Ten rollers, 4 mm diameter by 3.8 long, run in a row between two facing 90° V grooves, one in a fixed rail and one in a moving guide. Design what spaces them and holds them at their tilt: each roller lies at 45°, turned 90° from the next.

From the row's centre, the groove roots lie 2.8 to either side, and the steel faces leave a gap of 1.5 between them. The faces extend at least 5 above and below. The grooves are 100 long and the row travels 37.5 in them. Stop plates at the rail's ends cover the rail side up to 1 mm from the row's centre, and the part has to catch on them.

Fitters load the rollers by hand, and none may drop out before the row is in its grooves. Loads are light, speed is up to 250 mm/s, and there is oil mist. Two per slide, 8,000 a year.

Snapping rollers in by hand needs a springy, slippery material, and 8,000 a year justify a small mould. Acetal does both jobs.

The base is a strip 1.1 mm thick, with 0.2 mm of air on each side in the 1.5 mm gap. Each window is 3.8 mm wide, so a 4 mm roller has to snap through. Behind it lies a 4.2 mm cradle cut at the roller's own tilt, alternately one way and the other.

The rollers sit at 6 mm pitch, which leaves 1.8 mm between cradles. There the strip thickens into spacers that follow the V grooves with about 0.2 mm to the flanks. The spacers reach 2 mm from the centre, so the end ones catch 1 mm on the stop plates.

The length is 61 mm: with 37.5 mm of travel it uses 98.5 of the 100 mm available.

CAD program (CadQuery, mm):

```python
"""Roller cage. Each roller snaps through a window narrower than itself into a cradle, which keeps it captive at its tilt.

The spacers between the windows ride in the V grooves."""

import cadquery as cq

MOULDED_PLAY = 0.2
ROLLER_D = 4
ROLLER_L = 3.8
ROLLER_PITCH = 6
ROLLER_COUNT = 10
CAGE_L, CAGE_H, CAGE_T, SPACER_W, SPACER_H = 61, 9, 1.1, 4, 5.1
WINDOW_W, WINDOW_H, CRADLE_CHAMFER = 3.8, 5.4, 0.3


def crossed_row():
    """The rollers' places in their cage, each turned 90 degrees from its neighbour."""
    return [
        cq.Location(((k - (ROLLER_COUNT - 1) / 2) * ROLLER_PITCH, 0, 0), (45 * (-1) ** k, 0, 0))
        for k in range(ROLLER_COUNT)
    ]


cradle = (
    cq.Workplane("XY")
    .cylinder(ROLLER_L + MOULDED_PLAY, (ROLLER_D + MOULDED_PLAY) / 2)
    .edges("%CIRCLE")
    .chamfer(CRADLE_CHAMFER)
)

windows = (
    cq.Workplane("XZ")
    .rarray(ROLLER_PITCH, 1, ROLLER_COUNT, 1)
    .rect(WINDOW_W, WINDOW_H)
    .extrude(SPACER_W, both=True)
)

cage = (
    cq.Workplane("YZ")
    .polygon(4, SPACER_H)
    .extrude(CAGE_L / 2, both=True)
    .intersect(cq.Workplane("XY").box(CAGE_L, SPACER_W, CAGE_H))
    .union(cq.Workplane("XY").box(CAGE_L, CAGE_T, CAGE_H))
    .cut(windows)
)
for place in crossed_row():
    cage = cage.cut(cq.Workplane(obj=cradle.val().moved(place)))

result = cage
```
